- 8,000 a year, four to each data glove.
- Job: fix the place of a sensor capsule on the cloth over a fingernail, to 0.1 mm along and across. A stretched pocket above presses the capsule down.
- Datum: the middle of the capsule's rear end, on the cloth; y toward the fingertip, z up.
- Capsule: 8.8 wide, 12 long, 3.4 mm high, corner radius 1.4 mm. Its front face may carry a moulding stub in the middle, 1.5 mm wide and 0.5 mm proud.
- Lead boot: leaves the rear end, 5.6 mm wide, between z = 0.7 and 1.9 mm.
- The capsule slides in from the rear under the pocket, by feel, and is lifted out for washing.
- The finger's end joint is at y = −4 mm; nothing may reach it.
- Lead pull: up to about 1 N. Sweat and washing; no metal.

The capsule needs hard edges in a soft place, so I use a small acetal frame, injection moulded and sewn down like a button. Four thread holes of 1 mm serve for that.

The opening is 8.9 × 12.1 mm, which leaves 0.05 mm on each side. In nylon that doesn't last: soaked with sweat or wash water it swells by about 2%, which adds 0.24 mm of play along and 0.18 mm across, and the 0.1 mm is missed. Acetal swells by only about 0.2%, or 0.02 mm, which keeps the capsule within 0.06 mm of its place. The capsule rests on the cloth inside it, and the frame adds no height under the sensor. Rails 0.8 mm wide keep the whole at 10.5 mm across.

The frame is 1.4 mm high: enough for square shoulders to stop the capsule, low enough to lift it over. Its rear end slopes from 0.2 mm up to full height, at 28°, so that the capsule rides up and drops in by feel. The soft cloth swallows an edge of 0.2 mm; against an upright edge as high as the sill, 0.65 mm, a capsule that slides along the cloth butts. The slope also bevels the sill behind the thread holes. A 6 mm gap above the 0.65 mm sill lets the boot out, but leaves no room above the sill for the sewing thread: at the two rear holes the boot clears the sill by only 0.1 mm, and thread is about 0.25 mm thick. So the sill has a groove round both holes, 1.2 mm wide and 0.3 mm deep, in which up to four stitches lie side by side, below the sill's top; 0.35 mm stays under it. The front shoulder is relieved by 2.1 mm in width for the capsule's stub, which would otherwise push it off its place.

The feet reach 2.8 mm past each end, short of the joint. All faces open straight from a flat parting, so the mould needs no slide.

The part in build123d (millimetres):

```python
"""Cradle, moulded in acetal, which hardly swells when wet."""

from build123d import *

CAPSULE_WIDTH = 8.8
CAPSULE_LENGTH = 12


def rounded(corners):
    """A flat face through (x, y, radius) corners."""
    with BuildSketch(mode=Mode.PRIVATE) as outline:
        Polygon(*[c[:2] for c in corners], align=None)
        for x, y, radius in corners:
            if radius:
                fillet(outline.vertices().sort_by_distance((x, y, 0))[0], radius)
    face = outline.face()
    return face if face.normal_at().Z > 0 else -face


PLAY = 0.2
GATE_ROOM = 0.6


def upright(face, z0, z1, taper=0.0):
    """A prism over a face that is drawn at z0."""
    with BuildPart(mode=Mode.PRIVATE) as prism:
        extrude(Plane.XY.offset(z0) * face, z1 - z0, dir=(0, 0, 1), taper=taper)
    return prism.part


BOOT = [(-3.5, 4.9, 0.9), (0, 5.6, 1.2), (1.1, 5.6, 1.2)]  # the lead's tapered strain relief: place, width, thickness
CRADLE_PLAY, CRADLE_RAIL, CRADLE_HIGH, CRADLE_FOOT, CRADLE_SILL, THREAD_HOLE, THREAD_PITCH = 0.05, 0.8, 1.4, 2.8, 0.65, 1, 3.4
CRADLE_TOE = 0.2  # height at which the rear ramp begins; the soft cloth swallows it
THREAD_GROOVE = (1.2, 0.3)  # width and depth, in the sill; it keeps the stitches clear of the lead's boot
CAPSULE_GATE = (1.5, 0.7)  # width and depth, in the capsule's front face; the cradle's shoulder is relieved before it

half, rear, front = CAPSULE_WIDTH / 2 + CRADLE_PLAY + CRADLE_RAIL, -CRADLE_FOOT, CAPSULE_LENGTH + CRADLE_FOOT
with BuildPart() as cradle:
    with BuildSketch(Plane.YZ):
        Polygon((rear, 0), (front, 0), (front, CRADLE_SILL), (CAPSULE_LENGTH + CRADLE_RAIL, CRADLE_HIGH), (-0.5, CRADLE_HIGH), (rear, CRADLE_TOE), align=None)
    extrude(amount=half, both=True)
    plan = [(half, rear, 1), (half, CAPSULE_LENGTH, 2), (THREAD_PITCH, front, 1)]
    add(upright(rounded(plan + [(-x, y, radius) for x, y, radius in plan[::-1]]), 0, CRADLE_HIGH), mode=Mode.INTERSECT)
    with BuildSketch():
        with Locations((0, CAPSULE_LENGTH / 2)):
            RectangleRounded(CAPSULE_WIDTH + 2 * CRADLE_PLAY, CAPSULE_LENGTH + 2 * CRADLE_PLAY, 1.4)
            with GridLocations(THREAD_PITCH, CAPSULE_LENGTH + CRADLE_FOOT, 2, 2):
                Circle(THREAD_HOLE / 2)
        with Locations((0, CAPSULE_LENGTH)):
            RectangleRounded(CAPSULE_GATE[0] + GATE_ROOM, 2 * GATE_ROOM, 0.5)
    extrude(amount=CRADLE_HIGH, mode=Mode.SUBTRACT)
    with Locations((0, 1, CRADLE_SILL)):  # the way for the lead's boot
        Box(BOOT[-1][1] + 2 * PLAY, CRADLE_FOOT + 1, CRADLE_HIGH, align=(Align.CENTER, Align.MAX, Align.MIN), mode=Mode.SUBTRACT)
    with Locations((0, -CRADLE_FOOT / 2, CRADLE_SILL)):  # the groove for the stitches, round both rear holes
        Box(THREAD_PITCH + THREAD_GROOVE[0], THREAD_GROOVE[0], 2 * THREAD_GROOVE[1], mode=Mode.SUBTRACT)

result = cradle.part
```
